Up to 12.6 W of room-temperature radiation enters a cryopump's inlet, and a cold screen round the pumping surfaces must carry it to a station at 65 to 80 K without touching the vessel, which is 196 mm inside. Measured from the inlet face, the station's flat face is at 250 mm, 88 mm across, with six M4 threads on a 79 mm circle; a colder stage 50 mm across already hangs below it when the screen goes in through the inlet, and an 8 mm purge tube comes down 77 mm from the axis, 72° clockwise from one of the threads as seen from the inlet. Near the inlet the screen carries a louver whose frame reaches 92.5 mm from the axis at 10 to 13 mm, on four lugs just behind it; the pump is baked at 70 °C, and 400 screens are needed a year.

The screen is a deep cup of OFHC copper, spun from 1.5 mm sheet in three stages with anneals between them.

- **Width:** 186 mm inside clears the louver frame by 0.5 mm. The outside is 189 mm, which leaves 3.5 mm to the vessel.
- **Depth:** 240 mm inside brings the mouth to about 8 mm from the inlet face, so the wall surrounds the louver.
- **Thickness:** if all the heat entered at the mouth, the wall would warm by 12.6 W × 240 mm / (884 mm² × 0.5 W/mm·K) = 7 K. Half the thickness would double that.
- **Floor:** a 56 mm hole passes over the 50 mm stage and leaves a broad ring against the station. Six 4.5 mm holes take the screws, and a 13 mm hole clears the purge tube by 2.5 mm.

The inside corner has a 6 mm radius for spinning. Nickel plating outside reflects the vessel's warmth, and black vacuum epoxy inside absorbs stray radiation.

The model, in build123d:

```python
"""Radiation shield, drawn mouth up: z is 0 on the inside of its floor and rises toward the pump's inlet."""

from math import cos, radians, sin
from build123d import *

CLEAR = {3: 3.4, 4: 4.5, 5: 5.5, 6: 6.6}
PORT_R = 77
PURGE_A = 72
STATION_1_PCD = 79
SHIELD_R, SHIELD_T, SHIELD_H, SHIELD_CORNER, SHIELD_HOLE = 93, 1.5, 240, 6, 56
PURGE_HOLE = 13
FIN_T, FIN_CORNER = 0.6, 2


def polar(r, angle, z=0):
    return Vector(r * cos(radians(angle)), r * sin(radians(angle)), z)


def circle(pcd, count, start=0, z=0):
    return [polar(pcd / 2, start + 360 * k / count, z) for k in range(count)]


SHIELD_BOLTS = circle(STATION_1_PCD, 6)
PURGE_PASS = polar(PORT_R, -PURGE_A)


def through(places, d):
    with Locations(*places):
        Hole(d / 2)


def make_spun(inside, corner=FIN_CORNER, thickness=FIN_T):
    """Sheet laid on the outside of a mandrel's outline."""
    with BuildPart() as p:
        with BuildSketch(Plane.XZ):
            with BuildLine():
                FilletPolyline(inside, radius=corner)
                offset(amount=thickness, side=Side.RIGHT)
            make_face()
        revolve(axis=Axis.Z)
    return p.part


SHIELD_LINE = [(SHIELD_HOLE / 2, 0), (SHIELD_R, 0), (SHIELD_R, SHIELD_H)]

with BuildPart() as p:
    add(make_spun(SHIELD_LINE, SHIELD_CORNER, SHIELD_T))
    through(SHIELD_BOLTS, CLEAR[4])
    through([PURGE_PASS], PURGE_HOLE)

result = p.part
```
